House the signal lamp on the robot's left front, where children touch it. 20 a year.

From the floor at the robot's centre (x left, y rearward), the lamp's axis passes through the datum, x = 254, y = -267, z = 611. It points forward, 33 degrees up and 5 degrees to the left. The body behind is a barrel with a 3 mm wall; its half width and half length are 343 and 394 at z = 490, and 319 and 343 at z = 750. Three tapping screws 3.5 x 13 come through it on a radius of 52 round the point where the axis meets it, evenly spaced, one of them level with that point and toward the robot's middle. At the point itself a 24 mm hole lets the lamp's lead through. A door's edge lies 176 from the robot's middle.

An opal lens is bonded in, its rear 50 ahead of the datum and its front 1.5 proud of the housing. Its outline is a drop, tip up, of arcs with radii 47.5, 85.5 and 32.5; the centre of its round end lies 12 below the lamp's axis. The lamp module has a flange 48 x 26 x 2, a 22 mm body and two 2.9 x 9.5 screws 38 apart. It must be replaceable without breaking the lens's bond.

If the lens stays bonded, the lamp has to come from behind. That decides the inside.

The outside is a drop turned about its long axis, which leans back with the lamp, 164 across and 185 high, so the body itself turns no edge to a child. The lens's rim does: it stands 1.5 proud, and must be rounded by 1 mm before the lens is bonded in. Its back follows the barrel. A hollow body with such a back can't be drawn from a simple mould; at 20 a year I print it in nylon, with a wall of 3 mm.

A 3 mm floor, its front face 50 ahead of the datum, carries the lens. The lamp's flange lies against its rear and the lamp shines through a 23 mm hole. The screws need 7.5 mm of thread, more than the floor has, so two bosses rise 7 mm in front of it.

The back wall has a 57 mm opening. The lamp's flange measures 54.6 across its corners, so it passes. It doesn't pass the barrel's 24 mm hole: to change the lamp, the three fixing screws are undone and the pod comes off, with its lens still bonded. Round that opening three posts, 10 mm thick, take the fixing screws, which bite over 10 mm.

CAD program (CadQuery, mm):

```python
"""Left pod, where it sits on the robot: the origin is on the floor at the robot's centre, and the datum is POD_AT."""

import math
import cadquery as cq

BARREL = [(100, 371, 418, 2.45), (230, 373, 418, 2.42), (360, 365, 415, 2.33), (490, 343, 394, 2.21), (620, 325, 365, 2.1),
          (750, 319, 343, 2.05), (880, 317, 329, 2.03), (1010, 314, 317, 2), (1140, 312, 312, 2), (1270, 312, 312, 2)]
WALL = 3.0                      # barrel, as formed
SEAM_DRAFT = 1.5                # degrees, where the halves meet
POD_AT, POD_YAW, POD_PITCH, POD_WALL = (254, -267, 611), 5, 33, 3
POD_RADII, LENS_RADII, LENS_DOWN = (82, 107, 24), (48, 86, 33), 12      # teardrops: round end, flanks, tip
SNUG = 0.05
PILOT = 2.8                     # for 3.5 tapping screws
SIDES = (1, -1)


def at(point, z):
    """A plane from its origin and its normal; x lies level."""
    return cq.Plane(origin=point, xDir=cq.Vector(0, 0, 1).cross(z), normal=z)


def outward(azimuth):
    """Level direction, in degrees from straight ahead toward the left side."""
    return cq.Vector(math.sin(math.radians(azimuth)), -math.cos(math.radians(azimuth)), 0)


def ring(radius, count, start=0):
    angles = [math.radians(start + k * 360 / count) for k in range(count)]
    return [(radius * math.cos(t), radius * math.sin(t)) for t in angles]


def cut_holes(body, d, places, depth):
    """Holes of one diameter, centred on their places."""
    for place in places:
        body = body.cut(cq.Workplane(place).circle(d / 2).extrude(depth / 2, both=True))
    return body


def teardrop(workplane, radii, inset=0):
    """The half at +x of a drop that points up, from three tangent arcs."""
    end, flank, tip = (r - inset for r in radii)
    lean = math.acos((flank - end) / (flank - tip))
    top = (flank - tip) * math.sin(lean)
    mid = (lean + math.pi / 2) / 2
    return (
        workplane.moveTo(0, -end)
        .threePointArc((end * math.sqrt(0.5), -end * math.sqrt(0.5)), (end, 0))
        .threePointArc(
            (end - flank + flank * math.cos(lean / 2), flank * math.sin(lean / 2)),
            (tip * math.cos(lean), top + tip * math.sin(lean)),
        )
        .threePointArc((tip * math.cos(mid), top + tip * math.sin(mid)), (0, top + tip))
        .close()
    )


def oval(a, b, n, azimuth):
    d = outward(azimuth)
    return d * (abs(d.x / a) ** n + abs(d.y / b) ** n) ** (-1 / n)


def half_oval(z, a, b, n, da, db, run_out=15):
    """The front half of a level section, da and db inside its line, run out with draft past the middle."""
    bulge = 2 ** (0.5 - 1 / n)
    a, b, n = a - da, b - db, 1 / (0.5 - math.log2(((a + b) * bulge - da - db) / (a + b - da - db)))
    steps = [0, *range(2, 17), 18]
    points = [oval(a, b, n, k * 10 - 90) + cq.Vector(0, 0, z) for k in steps]
    ends = [cq.Vector(math.tan(math.radians(SEAM_DRAFT)), s, 0) * (a * math.pi / 18) for s in (-1, 1)]
    bow = cq.Edge.makeSpline(points, tangents=ends, parameters=steps, scale=False)
    back = [points[-1], cq.Vector(a + 1, run_out, z), cq.Vector(-a - 1, run_out, z), points[0]]
    return cq.Wire.assembleEdges([bow, *(cq.Edge.makeLine(p, q) for p, q in zip(back, back[1:]))])


def barrel(inset=0):
    """The front half of the body, so far inside its skin."""
    sections = []
    for k, (z, a, b, n) in enumerate(BARREL):
        low, high = BARREL[max(k - 1, 0)], BARREL[min(k + 1, len(BARREL) - 1)]
        da, db = (inset * math.hypot(1, (high[i] - low[i]) / (high[0] - low[0])) for i in (1, 2))
        sections.append(half_oval(z, a, b, n, da, db))
    return cq.Solid.makeLoft(sections)


INNER = barrel(WALL)
INNER_SKIN = max(INNER.Faces(), key=lambda f: f.Area())


def on_skin(start, along):
    """The place where a line from inside meets the barrel's inner face, its z axis pointing out."""
    inside = cq.Edge.makeLine(start, start + along * 400).intersect(INNER)
    point = max((v.Center() for v in inside.Vertices()), key=lambda p: p.dot(along))
    normal = INNER_SKIN.normalAt(point)
    return at(point, normal * math.copysign(1, normal.dot(along)))


def behind(place, points):
    """Places on the barrel's inner face that lie behind these points of a fitting."""
    return [on_skin(place.toWorldCoords((x, y, -150)), place.zDir) for x, y in points]


POD = at(POD_AT, outward(POD_YAW) * math.cos(math.radians(POD_PITCH))
         + cq.Vector(0, 0, math.sin(math.radians(POD_PITCH))))
POD_ROOT = behind(POD, [(0, 0)])[0]
POD_SCREWS = behind(POD_ROOT, ring(52, 3, 60))
LAMP_DECK = 50
SENSOR_HOLES = 38


def pod_body(inset=0):
    side = cq.Plane(origin=POD_AT, xDir=POD.zDir * -1, normal=POD.xDir)
    return teardrop(cq.Workplane(side), POD_RADII, inset).revolve(360, (0, 0), (0, 1))


def make_left_pod():
    above = cq.Workplane(POD).workplane(offset=LAMP_DECK - POD_WALL).rect(300, 300).extrude(100)
    room = pod_body(POD_WALL).cut(above).cut(barrel(-POD_WALL))
    room = cut_holes(room, 10, POD_SCREWS, 34)

    deck = cq.Workplane(POD).workplane(offset=LAMP_DECK)
    lens = (
        teardrop(deck.center(0, -LENS_DOWN), LENS_RADII)
        .extrude(40)
        .mirror(POD.xDir, POD.origin, union=True)
    )
    bosses = [(s * SENSOR_HOLES / 2, 0) for s in SIDES]     # the lamp is screwed in from behind
    pod = (
        pod_body()
        .cut(barrel(-SNUG))
        .cut(room)
        .cut(lens)
        .union(deck.pushPoints(bosses).circle(4).extrude(7))
    )
    pod = cut_holes(pod, PILOT, POD_SCREWS, 40)
    return (
        pod.cut(deck.circle(23 / 2).extrude(20, both=True))
        .cut(deck.pushPoints(bosses).circle(2.3 / 2).extrude(20, both=True))
        .cut(cq.Workplane(POD).workplane(offset=-24).circle(57 / 2).extrude(45, both=True))
    )


result = make_left_pod()
```
